One end of a sweeping robot's brush roller runs in a 13 mm ball bearing, set in a through hole of the same size in an 8 mm acrylic plate. The bearing's outer side lies 2 mm below the plate's face. Design the piece that closes the hole, keeps dust out and stops the bearing moving outward. The bearing's inner ring, 6.9 mm across, turns at 1,490 rpm and must not be touched. When the drive belt wears out, the owner takes this piece and the bearing out and threads a new belt through the hole, so it must come off and go back many times without cracking the acrylic. One per robot, 100 robots a year.

Since the cap has to come out for each new belt, glue is ruled out, and screws would need holes close to the bearing seat. I make it a plug that presses in.

The spigot is 13.08 mm across, 0.08 mm over the hole, and 2 mm long, so it just reaches the bearing. A recess 10 mm across and 1.5 mm deep keeps it off the inner ring: only its rim bears, on the outer ring. The recess also leaves the spigot a ring 1.5 mm thick, which gives more readily than the acrylic round it.

A 16.5 mm flange, 1.5 mm thick, stops the cap on the plate's face. The 0.3 mm bevel under its edge lets a thin blade in to prise it out.

Acetal is tough and slippery enough to be pressed in again and again. At this volume it is simply turned from rod.

CAD program (build123d, mm):

```python
"""Bearing cap."""

from build123d import *

EDGE = 0.3  # lead-in on turned ends
CAP, PLUG_CAP = [(12.9, -2, 0), (16.5, 0, 1.5)], [(13.08, -2, 0), (16.5, 0, 1.5)]
CAP_RECESS = (10, 1.5)
PINION_Z = [(3.5, 7.5), (7.2, 11.3), (2.7, 7.7)]
UP = (Align.CENTER, Align.CENTER, Align.MIN)
CUT = Mode.SUBTRACT


def rod(d, z0, z1, at=((0, 0),), mode=Mode.ADD):
    with Locations(*[(x, y, z0) for x, y in at]):
        Cylinder(d / 2, z1 - z0, align=UP, mode=mode)


def bore(d, z0, z1, at=((0, 0),)):
    rod(d, z0, z1, at, CUT)


def spun(points, mode=Mode.ADD):
    revolve(Plane.XZ * polygon(points), Axis.Z, mode=mode)


def polygon(points):
    with BuildSketch() as s:
        with BuildLine():
            Polyline(*points, close=True)
        make_face()
    return s.sketch


def stepped(steps, edge=EDGE):
    """The outside of a turned piece as (r, z), with a lead-in on each outer corner. Gear blanks stay square."""
    points, sizes = [], [0, *(step[0] for step in steps), 0]
    for (d, z0, z1), below, above in zip(steps, sizes, sizes[2:]):
        low, high = (0 if (z0, z1) in PINION_Z else min(edge, (z1 - z0) / 3, max(d - beside, 0) / 6) for beside in (below, above))
        points += [(d / 2 - low, z0), (d / 2, z0 + low), (d / 2, z1 - high), (d / 2 - high, z1)]
    return list(dict.fromkeys(points))


def turned(steps, edge=EDGE):
    spun([(0, steps[0][1]), *stepped(steps, edge), (0, steps[-1][2])])


with BuildPart() as p:
    turned(PLUG_CAP)
    bore(CAP_RECESS[0], CAP[0][1], CAP[0][1] + CAP_RECESS[1])

result = p.part
```
